The pilot of a spraying drone reads its state from a coloured lamp in the tail. This part covers the lamp, holds its circuit board and closes the hole in the body.

Datum: the centre of the hole, on the wall's outer face.

- The hole is 33 mm in diameter, in a flat plastic wall 2.2 mm thick.
- The flat area round it is about 50 mm high.
- The board is a disc, 28 mm in diameter and 1.6 mm thick, with red, green and blue LEDs facing out. It is put in from behind.
- All three colours must show true.
- Rain, sunlight, crop chemicals and a daily hose; knocks from branches and hands.
- Quantity: 3,000 a year.

Three colours through one window call for a clear part, and knocks call for a tough one. It is injection moulded in clear polycarbonate. Plain and bare, this would miss two needs: it yellows in sunlight, which dulls the blue, and solvents in crop chemicals can craze it. So the grade is UV-stabilised, and the head's face and sides get a clear hard coat that also blocks ultraviolet, as on car headlamps. The coat is sprayed on and cured before the lens is glued in. Meanwhile the spigot sits in a hole in the coating jig, with the head's back flat on the jig, so the glued faces stay uncoated.

A hexagonal head, 38 mm across flats and 4 mm thick, lies on the wall. It overlaps the hole's edge by 2.5 mm at the flats, which covers the glue line. The face is 2.2 mm thick, as the head is hollowed from behind, and its outer edge is chamfered 1.5 mm.

A round spigot, 32.8 mm in diameter and 10 mm long, goes into the 33 mm hole and leaves 0.1 mm all round for adhesive. The bond both holds the lens and seals the hole. Inside the spigot a 28.2 mm bore ends at a shoulder 3 mm behind the head. The board is pushed against it from behind, so its distance from the window is fixed. The bore is too wide to grip the board, so it is glued in at its rim.

The mould parts at the shoulder between head and spigot, where any flash is hidden against the wall.

The model, in build123d:

```python
"""Tail lens, of UV-stabilised clear polycarbonate. The head's face and sides get a clear hard coat; the glued faces stay bare."""

import math
from build123d import *

Z = Vector(0, 0, 1)
UP = (Align.CENTER, Align.CENTER, Align.MIN)
DRAFT = 1  # degrees, mouldings
SPIGOT_PLAY = 0.2  # the spigot's diameter is so much less than the hole's, for the glue
TAIL_LENS_FLATS = 38
OUTER_D = 35
OUTER_WALL = 1
LENS_SPIGOT = 10
LENS_WALL = 2.2
LENS_HOLE = OUTER_D - 2 * OUTER_WALL
LAMP_D = 28
LAMP_SEAT = -3


def tan(angle):
    return math.tan(math.radians(angle))


def rod(at, direction, d, length, draft=0, mode=Mode.ADD):
    """A round boss from a point; it narrows by its draft."""
    with Locations(Plane(at, z_dir=direction)):
        if draft:
            Cone(d / 2, d / 2 - length * tan(draft), length, align=UP, mode=mode)
        else:
            Cylinder(d / 2, length, align=UP, mode=mode)


def bore(at, direction, d, length, draft=0):
    rod(at, direction, d, length, draft, Mode.SUBTRACT)


def figure(points, plane=Plane.XY, radius=0):
    """A polygon with rounded corners that faces along its plane's normal."""
    turn = sum(a[0] * b[1] - b[0] * a[1] for a, b in zip(points, [*points[1:], points[0]]))
    with BuildSketch(plane) as sketch:
        Polygon(*(points if turn > 0 else points[::-1]), align=None)
        if radius:
            fillet(sketch.vertices(), radius)
    return sketch.sketch


def turn_z(points, mode=Mode.ADD):
    """Revolves a profile of (radius, z)."""
    revolve(figure(points, Plane.XZ), Axis.Z, mode=mode)


def lens_spigot():
    """The spigot by which the lens is bonded in, with the lamp board's seat."""
    seat, r = LAMP_D / 2 + 0.1, (LENS_HOLE - SPIGOT_PLAY) / 2
    turn_z([(seat + 0.2, -LENS_SPIGOT), (r - 0.6, -LENS_SPIGOT), (r - 0.1, 0.6 - LENS_SPIGOT), (r, -3), (r, 0), (seat - 1.1, 0), (seat - 1, LAMP_SEAT), (seat, LAMP_SEAT)])


with BuildPart() as lens:
    with BuildSketch() as hexagon:
        RegularPolygon(TAIL_LENS_FLATS / 2, 6, major_radius=False)
        fillet(hexagon.vertices(), 3)
    extrude(amount=4, taper=DRAFT)
    chamfer(lens.edges().group_by(Axis.Z)[-1], 1.5)
    bore((0, 0, 0), Z, LAMP_D - 2, 4 - LENS_WALL, 2)
    lens_spigot()

result = lens.part
```
